This part joins a satellite's separation ring to the four walls of its square core, passing launch load between them under a 12 mm sandwich floor. From the spin axis, the ring has a 234 mm flange with twelve M6 clearance holes on a 214 mm circle, the first 15 degrees from the line to a wall's middle, and a 169.85 mm pilot 4 mm high; each wall's solid bar takes three M4 screws through the floor, 176 mm out and 50 mm apart; and the floor has a round and a slotted 4 mm dowel hole at 150 mm on opposite sides, each towards the middle of a wall. Launch presses with 5.4 kN along the axis, and folded aerials pass outside 210 mm. Two are needed a year.

The ring is round and the walls form a square, so the plate is a 240 mm disc with four arms, routed from 10 mm 7075-T6. Material between the arms would carry nothing to a wall.

Each arm takes 5,400 / 4 = 1,350 N. From the ring's edge at 117 mm to the wall at 176 mm the lever is 59 mm, and an arm 124 mm wide and 10 mm thick bends to 39 MPa. That leaves plenty in this alloy for vibration. The inner corners have 20 mm radii. The arms end at 186 mm, 10 mm beyond their screws' centres and clear of the aerials.

The M6 threads are cut in the plate itself, so the ring comes off from below. A 170 mm bore centres its pilot. Two dowel holes are reamed to 3.98 mm and grip their pins, which then find the floor's round and slotted holes.

The model, in CadQuery:

```python
"""Ring plate. It lies under the floor, and carries the launch loads from the four walls' bars straight to the ring."""

import math
import cadquery as cq


def sin(degrees):
    return math.sin(math.radians(degrees))


def cos(degrees):
    return math.cos(math.radians(degrees))


def polar(radius, angles, about=(0, 0)):
    return [(about[0] + radius * cos(a), about[1] + radius * sin(a)) for a in angles]


def quartered(points):
    """The points, and their copies at each quarter turn."""
    return [p for x, y in points for p in ((x, y), (-y, x), (-x, -y), (y, -x))]


CLEAR = {2: 2.4, 2.5: 2.9, 3: 3.4, 4: 4.5, 5: 5.5, 6: 6.6, 8: 9, 10: 11, 12: 13.5}
FACING_T = 0.5
CORE_T = 11
SANDWICH_T = CORE_T + 2 * FACING_T
CORE_HALF = 170
WALL_Y = -CORE_HALF - SANDWICH_T / 2
PLATE_SCREWS_X = (-50, 0, 50)  # into a wall's bars
PLATE_SCREWS = quartered([(x, WALL_Y) for x in PLATE_SCREWS_X])
KEY_SEAT = 3.98
RING_SCREWS = polar(107, range(15, 360, 30))
RING_PILOT = (170, 4)
RING_PLATE_D, RING_PLATE_T, RING_ARM, PLATE_DOWELS = 240, 10, (124, 186), [(-150, 0), (150, 0)]


arm = (
    cq.Workplane("XY")
    .rect(RING_ARM[0], 2 * RING_ARM[1])
    .extrude(RING_PLATE_T)
    .edges("|Z")
    .fillet(8)
)

cross = (
    cq.Workplane("XY")
    .circle(RING_PLATE_D / 2)
    .extrude(RING_PLATE_T)
    .union(arm)
    .union(arm.rotate((0, 0, 0), (0, 0, 1), 90))
    .edges("|Z")
    .filter(lambda e: abs(math.hypot(e.Center().x, e.Center().y) - RING_PLATE_D / 2) < 0.01)
    .fillet(20)
)

cross = cross.faces(">Z").workplane(origin=(0, 0, 0)).hole(RING_PILOT[0])
for d, points in ((6, RING_SCREWS), (CLEAR[4], PLATE_SCREWS), (KEY_SEAT, PLATE_DOWELS)):
    cross = cross.faces(">Z").workplane(origin=(0, 0, 0)).pushPoints(points).hole(d)

result = cross
```
